- Free-turning shaft at an elbow or wrist of a parallel robot; a pair of rods pulls on its ends.
- Datum: the shaft's middle.
- Two ball bearings, bore 10, with their outer faces at ±10.53. They locate the shaft endways with about 0.1 play. It must slide in by hand from one side and come out again for service.
- On each end a joint block, starting at ±39: bore 8 by 6.7 deep, with a 2 mm cross pin 3.2 from its inner face. Both pins must be parallel.
- The rods act at ±50, with up to 50 N each.
- Indoors, unpainted, touched by hands.
- 60 a year.

One side needs a fixed shoulder and the other a removable one, because the shaft enters through both bearings. I turn it from 12.7 mm stainless 303 and leave a 2.5 mm collar at the bar's size. On the far side, a 9.6 mm groove takes a 1 mm circlip. The groove is 1.1 mm wide, which gives the 0.1 mm of play.

The bearing seats are 9.98 mm, a hand fit for a retaining compound that lets go when warmed, so that the shaft still comes out for service. The ends step down to 7.96 mm and are 6.4 mm long, so the blocks stop on the shoulders and not on the bottom of their bores. Both 2 mm holes are drilled in one jig, which keeps the pins parallel.

The groove is the place to check: 50 N × 39 mm = 1.95 N m, or 22 MPa. Stainless steel needs no coating that would spoil the fits.

CAD program (CadQuery, mm):

```python
"""Cross shaft."""

import cadquery as cq

ROD_SPACING = 100
ARM_THICK = 19.05
CROSS_BEARING = (10, 19, 5)  # F6800
CROSS_FLANGE = (21, 1)
SHAFT_COLLAR = (12.7, 2.5)
SHAFT_CLIP = (9.6, 1.1, 1)  # DIN 471 groove, its width, and the ring's thickness: 0.1 of end play
SHAFT_END = (8, 6.4)
BLOCK_INNER = 11  # from the rod's pin, at half the rod spacing, to the block's inner face
BLOCK_PIN_AT = 3.2  # from its inner end
SPRING_PIN_D = 2
SLIP_PLAY = 0.04
BEARING_SLIP = 0.02  # a seat that slides into a bearing by hand is this much under size
BEARING_FACE = ARM_THICK / 2 + CROSS_FLANGE[1]
SHAFT_SHOULDER = ROD_SPACING / 2 - BLOCK_INNER

r, end, tip = (CROSS_BEARING[0] - BEARING_SLIP) / 2, (SHAFT_END[0] - SLIP_PLAY) / 2, SHAFT_SHOULDER + SHAFT_END[1]

ends = cq.Workplane("XY").cylinder(2 * tip, end).edges("%CIRCLE").chamfer(0.3)
collar = cq.Workplane("XY").workplane(offset=-BEARING_FACE).circle(SHAFT_COLLAR[0] / 2).extrude(-SHAFT_COLLAR[1])
groove = (
    cq.Workplane("XY")
    .workplane(offset=BEARING_FACE)
    .circle(r)
    .circle(SHAFT_CLIP[0] / 2)
    .extrude(SHAFT_CLIP[1])
)
pins = (
    cq.Workplane("XZ")
    .pushPoints([(0, side * (SHAFT_SHOULDER + BLOCK_PIN_AT)) for side in (-1, 1)])
    .circle(SPRING_PIN_D / 2)
    .extrude(SHAFT_END[0], both=True)
)

result = (
    cq.Workplane("XY")
    .cylinder(2 * SHAFT_SHOULDER, r)
    .edges("%CIRCLE")
    .chamfer(0.3)
    .union(ends)
    .union(collar)
    .cut(groove)
    .cut(pins)
)
```
